- The ring that a photographer turns to focus a lens; it drives a brass nut.
- Datum: the nut's rear face.
- Nut: 52.45 mm diameter for 5.7 mm forward, with a 52 mm groove, 2.5 mm wide, centred 3 mm ahead. A 50 mm ring in it stands 0.7 mm out behind.
- Fixed barrel, 45.4 mm, passes through to the rear; its index marks run back from 5.7 mm behind, and their front ends may lie under the focus ring. The focus ring goes on from behind.
- A 53 mm barrel slides inside the front; its rear end moves from 7 to 22 mm ahead and must stay covered. An aperture ring comes back to 24.8 mm ahead, and a hand can press it 0.2 mm further back against its spring washer. Shims shift both by ±0.9 mm.
- Marks for 1.5 to 20 m and infinity; 337.5° covers the range.
- Torque: 0.12 N m in use, 1 N m at the stops.
- At most 65 mm across. Bare hands, -20 to +40 °C.
- 5,000 a year.

A grip that fingers can't slide round suggests scallops, and an extrusion gives them without milling. The stock is 6063-T6 with twelve ribbed scallops; turning then leaves the grip 58 mm over its lands.

The lands are about 4 mm wide, enough for an M2 tapped hole in three of them. Set screws there press flat points into the nut's groove. At 1 N m each must hold 1,000 / (3 x 26) = 13 N by friction, which needs about 85 N of screw force at a coefficient of 0.15.

A 52.5 mm bore centres the ring on the nut. The front sleeve, 53.4 mm inside, clears the sliding barrel by 0.2 mm all round. It ends 23.4 mm ahead: at the thickest shim it covers the barrel by 0.5 mm (23.4 - 22 - 0.9), and at the thinnest it stays 0.3 mm short of the aperture ring when that is pressed back (24.8 - 0.9 - 0.2 = 23.7 mm). A sleeve that ended 23.8 mm ahead would foul the aperture ring by 0.1 mm. At the rear a cone narrows to the index marks and carries 14 milled ticks; its 45.7 mm bore clears the fixed barrel. Ticks alone wouldn't tell the distances, so 2 mm figures and an infinity sign are engraved ahead of them on the cone, upright to an eye behind the lens. The widest take less than 4 mm, and the closest marks are 8 mm apart there. Black paint fills ticks and figures.

The part in CadQuery (millimetres):

```python
"""Focus ring, front up. Its rear end is at z = 0, 6.4 mm behind the nut's rear face.

Names in _Z are heights in the lens, where the nut's rear face is at 33.7.
"""

from math import cos, dist, radians, sin, sqrt
import cadquery as cq

EDGE = 0.3
SET_SCREW = 2
SET_SCREWS = 3
TICK_D, TICK_DEPTH = 1, 0.15
FOCAL, STROKE, EXTENSION = 135, 15, 12.8
LEAD = 16
THRUST_Z, THRUST_THREAD, SLIP_BORE = 33, 50, 45.7
FEMALE_Z = 33.7
FEMALE_D = 52.5
FEMALE_STEP_Z = 39.4
FOCUS_Z, CONE_Z, FOCUS_LIP, CONE_D = 27.3, 33, 46.5, 53
FOCUS_D, LANDS_Z, LANDS_TOP_Z = 58, 34.5, 45.7
SLEEVE_D, SLEEVE_Z, SLEEVE_TOP_Z, SLEEVE_BORE = 55, 47.3, 57.1, 53.4
SCALLOPS, SCALLOP_FLOOR, SCALLOP_R, RIBS, RIB_PITCH, RIB_H = 12, 28, 33, 14, 0.8, 0.3
FOCUS_SCREW_Z = 36.7
FOCUS_SCREW_ANGLE = 39
DISTANCES = (1.5, 1.6, 1.7, 1.8, 2, 2.2, 2.5, 3, 4, 5, 7, 10, 20)  # metres
DISTANCE_TICK_H = 3
FIGURE_Z, FIGURE_DEPTH, FIGURE_LINE = 31.8, 0.25, 0.25  # middle of the figures, ahead of the ticks
FIGURE_GAP = 3  # in line widths, as are the strokes below
FIGURES = {
    "0": [(0, 0), (4, 0), (4, 7), (0, 7), (0, 0)],
    "1": [(0, 5), (2, 7), (2, 0)],
    "2": [(0, 7), (4, 7), (4, 4), (0, 0), (4, 0)],
    "3": [(0, 7), (4, 7), (1, 4), (4, 4), (4, 0), (0, 0)],
    "4": [(4, 2), (0, 2), (3, 7), (3, 0)],
    "5": [(4, 7), (0, 7), (0, 4), (4, 4), (4, 0), (0, 0)],
    "6": [(4, 7), (0, 7), (0, 0), (4, 0), (4, 4), (0, 4)],
    "7": [(0, 7), (4, 7), (1, 0)],
    "8": [(1, 7), (3, 7), (4, 5), (0, 2), (1, 0), (3, 0), (4, 2), (0, 5), (1, 7)],
    ".": [(0, 0), (0, 0.5)],
    "i": [(7, 2), (7, 4), (5, 5), (2, 1), (0, 2), (0, 4), (2, 5), (5, 1), (7, 2)],  # infinity
}


def turned(base, outside, bore):
    """Half section of a ring from steps (d, up to z) and cones (d, to d, up to z), rear to front, with its square edges broken."""
    sides = []
    for steps in (outside, bore):
        corners, z = [], 0
        for step in steps:
            corners += [(step[0], z), (step[-2], step[-1] - base)]
            z = step[-1] - base
        sides.append([(d / 2, z) for d, z in dict.fromkeys(corners)])
    loop, contour = sides[0] + sides[1][::-1], []
    for a, (r, z), b in zip([loop[-1], *loop], loop, [*loop[1:], loop[0]]):
        before, after = dist(a, (r, z)), dist(b, (r, z))
        u, v = ((r - a[0]) / before, (z - a[1]) / before), ((b[0] - r) / after, (b[1] - z) / after)
        edge = min(EDGE, int(min(before, after) * 5.1) / 20) if u[0] * v[1] - u[1] * v[0] > 0.99999 else 0
        ends = [(r - edge * u[0], z - edge * u[1]), (r + edge * v[0], z + edge * v[1])]
        contour += ends if edge else ends[:1]
    return contour


FOCUS = turned(
    FOCUS_Z, [(FOCUS_LIP, CONE_D, CONE_Z), (CONE_D, SLEEVE_D, CONE_Z + 0.2), (SLEEVE_D, FOCUS_D, LANDS_Z), (FOCUS_D, LANDS_TOP_Z),
              (FOCUS_D, SLEEVE_D, SLEEVE_Z), (SLEEVE_D, 55.8), (SLEEVE_D, SLEEVE_BORE + 0.8, SLEEVE_TOP_Z)],
    [(SLIP_BORE, 28.8), (SLIP_BORE, THRUST_THREAD + 0.4, THRUST_Z - 0.3), (THRUST_THREAD + 0.4, FEMALE_Z),
     (FEMALE_D, FEMALE_STEP_Z), (SLEEVE_BORE, SLEEVE_TOP_Z)])
DISTANCE_TICK_R = (FOCUS_LIP + TICK_D) / 2 - TICK_DEPTH
DISTANCE_TICK_RISE = DISTANCE_TICK_H * (CONE_D - FOCUS_LIP) / 2 / (CONE_Z - FOCUS_Z)
FIGURE_R = FOCUS_LIP / 2 + (FIGURE_Z - FOCUS_Z) * DISTANCE_TICK_RISE / DISTANCE_TICK_H - FIGURE_DEPTH


def grip_outline():
    """Section of the focus grip: ribbed scallops between lands that keep stock for turning."""
    scallop = []
    for k in range(-RIBS, RIBS + 1):
        rim = abs(k) == RIBS
        y = (k + rim * k / RIBS) * RIB_PITCH / 2
        scallop.append((SCALLOP_FLOOR + y * y / (2 * SCALLOP_R) + RIB_H * (rim - k % 2), y))
    angles = [radians((n + 0.5) * 360 / SCALLOPS) for n in range(SCALLOPS)]
    return [(x * cos(a) - y * sin(a), x * sin(a) + y * cos(a)) for a in angles for x, y in scallop]


def distance_ticks():
    """Angle of each mark from the first set screw; the last is infinity."""
    spans = [1000 * metres - 2 * FOCAL for metres in DISTANCES]
    extensions = [min((s - sqrt(s * s - 4 * FOCAL**2)) / 2, STROKE) for s in spans] + [0]
    return [(EXTENSION - x) * 360 / LEAD - FOCUS_SCREW_ANGLE for x in extensions]


def engraving(text):
    """What is cut for the figures of a mark at angle 0: strokes square to the cone, their tops to the front."""
    floor = cq.Plane(cq.Vector(FIGURE_R, 0, FIGURE_Z - FOCUS_Z), cq.Vector(0, 1, 0),
                     cq.Vector(DISTANCE_TICK_H, 0, -DISTANCE_TICK_RISE))
    widths = [max(x for x, y in FIGURES[sign]) for sign in text]
    left = -(sum(widths) + FIGURE_GAP * (len(text) - 1)) / 2
    cut = cq.Workplane(floor)
    for sign, width in zip(text, widths):
        for a, b in zip(FIGURES[sign], FIGURES[sign][1:]):
            u, v = (b[0] - a[0]) / dist(a, b) / 2, (b[1] - a[1]) / dist(a, b) / 2
            corners = [(a[0] - u - v, a[1] - v + u), (a[0] - u + v, a[1] - v - u),
                       (b[0] + u + v, b[1] + v - u), (b[0] + u - v, b[1] + v + u)]
            stroke = [((left + x) * FIGURE_LINE, (y - 3.5) * FIGURE_LINE) for x, y in corners]
            cut = cut.polyline(stroke).close().extrude(1)
        left += width + FIGURE_GAP
    return cut


tick_foot = cq.Wire.makeCircle(TICK_D / 2, cq.Vector(DISTANCE_TICK_R, 0, 0), cq.Vector(0, 0, 1))
way = cq.Vector(DISTANCE_TICK_RISE, 0, DISTANCE_TICK_H)
tick = cq.Workplane(obj=cq.Solid.extrudeLinear(cq.Face.makeFromWires(tick_foot), way))

grip = cq.Workplane("XY").polyline(grip_outline()).close().extrude(SLEEVE_TOP_Z - FOCUS_Z)
ring = (
    cq.Workplane("XZ")
    .polyline(FOCUS).close()
    .revolve(360, (0, 0, 0), (0, 1, 0))
    .intersect(grip)
)
for angle, text in zip(distance_ticks(), [f"{metres:g}" for metres in DISTANCES] + ["i"]):
    ring = ring.cut(tick.rotate((0, 0, 0), (0, 0, 1), angle))
    ring = ring.cut(engraving(text).rotate((0, 0, 0), (0, 0, 1), angle))

set_screw = (
    cq.Workplane("YZ", origin=(FOCUS_D / 2 - 4, 0, FOCUS_SCREW_Z - FOCUS_Z))
    .circle(SET_SCREW / 2)
    .extrude(5)
)
for n in range(SET_SCREWS):
    ring = ring.cut(set_screw.rotate((0, 0, 0), (0, 0, 1), n * 360 / SET_SCREWS))

result = ring
```
